This is the front long member of the frame that carries a conveyor on load cells. Datum: mid-length, underside, centreline; x along the belt.

- Load cups 32 mm wide bolt underneath, by M6 at x = ±512 and ±572.
- The deck's flange lies on top, 60 to 70 mm above the cups. Six M8 bolts stand 2 mm outward of the centreline, at x = 440 and every 157.5 mm back from there. Their threads are in a steel strip, 16 × 8 mm, inside this part against its upper wall.
- Worst load: 2,600 N at mid-span, between cups 1,084 mm apart.
- Sheet guards: M6 underneath at x = ±452.
- Outer face: M4 for cable clips at x = −400, −135, −22, 45, 320 and 487, 32.5 mm up, and for tie mounts at 454 and 518, 39 mm up.
- Length over 6 mm end caps: 1,206 mm. Room across: 45 mm.
- 200 a year.

A closed section suits this member: it is stiff, seals its inside and offers flat faces on all sides. I take S235 rectangular tube, 63.5 high, 38.1 wide, with a 6.35 wall, sawn to 1,194 so that the caps make up the length.

The wall is thick because it serves as the nut for every M6 and M4 screw. M6 gets six turns, and nobody has to reach inside a capped tube.

The deck bolts pass 9 mm holes in the top wall to the strip below. Between them are five 14 mm holes, through which the strip is welded up against the wall; it then stays put under drill and tap. These are the weakest places: 2,600 × 1,084 / 4 gives 705 N·m, or about 60 MPa there.

Deck and cup holes are made after the frame is welded, so that they match the deck.

CAD program (CadQuery, mm):

```python
"""Front weigh tube."""

import cadquery as cq

FRAME_L, FRAME_Y, FRAME_Z = 1206, 370, 591
TUBE_W, TUBE_H, TUBE_T, TUBE_R, CAP_T = 38.1, 63.5, 6.35, 8, 6  # wall
PIN_X = 542
CUP_PITCH = 60
GUARD_TAB_X = -151
CLIP_Z = 623.5
FRONT_CLIPS = (-400, -135, -22, 487, 320, 45)
SADDLES, SADDLE_Z = (454, 518), 630
DECK_BOLT_X, DECK_BOLT_PITCH, DECK_BOLT_Y, DECK_HOLE = 440, 157.5, 372, 9  # deck and weigh frame are drilled from one jig plate after welding
DECK_BOLTS = [DECK_BOLT_X - k * DECK_BOLT_PITCH for k in range(6)]
PLUG_WELD, PLUG_WELDS = 14, [x + DECK_BOLT_PITCH / 2 for x in DECK_BOLTS[1:]]  # hold each nut strip up against drill and tap; filled and dressed flush


def tube(wide, high, t, radius, length):
    outer = cq.Workplane("XY").box(length, wide, high).edges("|X").fillet(radius)
    bore = cq.Workplane("XY").box(length, wide - 2 * t, high - 2 * t).edges("|X").fillet(radius - t)
    return outer.cut(bore)


def weigh_tube(side, small_holes):
    """Along x about the origin, standing on z = 0; side is the way of its outer face."""
    length = FRAME_L - 2 * CAP_T
    body = tube(TUBE_W, TUBE_H, TUBE_T, TUBE_R, length).translate((0, 0, TUBE_H / 2))

    top = cq.Workplane("XY", origin=(0, side * (DECK_BOLT_Y - FRAME_Y), TUBE_H))
    for d, places in ((DECK_HOLE, DECK_BOLTS), (PLUG_WELD, PLUG_WELDS)):
        body = body.cut(top.pushPoints([(x, 0) for x in places]).circle(d / 2).extrude(-TUBE_T))

    bottom_holes = [(s * PIN_X + k * CUP_PITCH / 2, 0) for s in (-1, 1) for k in (-1, 1)]
    bottom_holes += [(s * (FRAME_L / 2 + GUARD_TAB_X), 0) for s in (-1, 1)]
    body = body.cut(cq.Workplane("XY").pushPoints(bottom_holes).circle(6 / 2).extrude(TUBE_T))  # M6

    return body.cut(
        cq.Workplane("XZ", origin=(0, side * TUBE_W / 2, 0))
        .pushPoints([(x, z - FRAME_Z) for x, z in small_holes])
        .circle(4 / 2)  # M4
        .extrude(side * TUBE_T)
    )


result = weigh_tube(-1, [(x, CLIP_Z) for x in FRONT_CLIPS] + [(x, SADDLE_Z) for x in SADDLES])
```
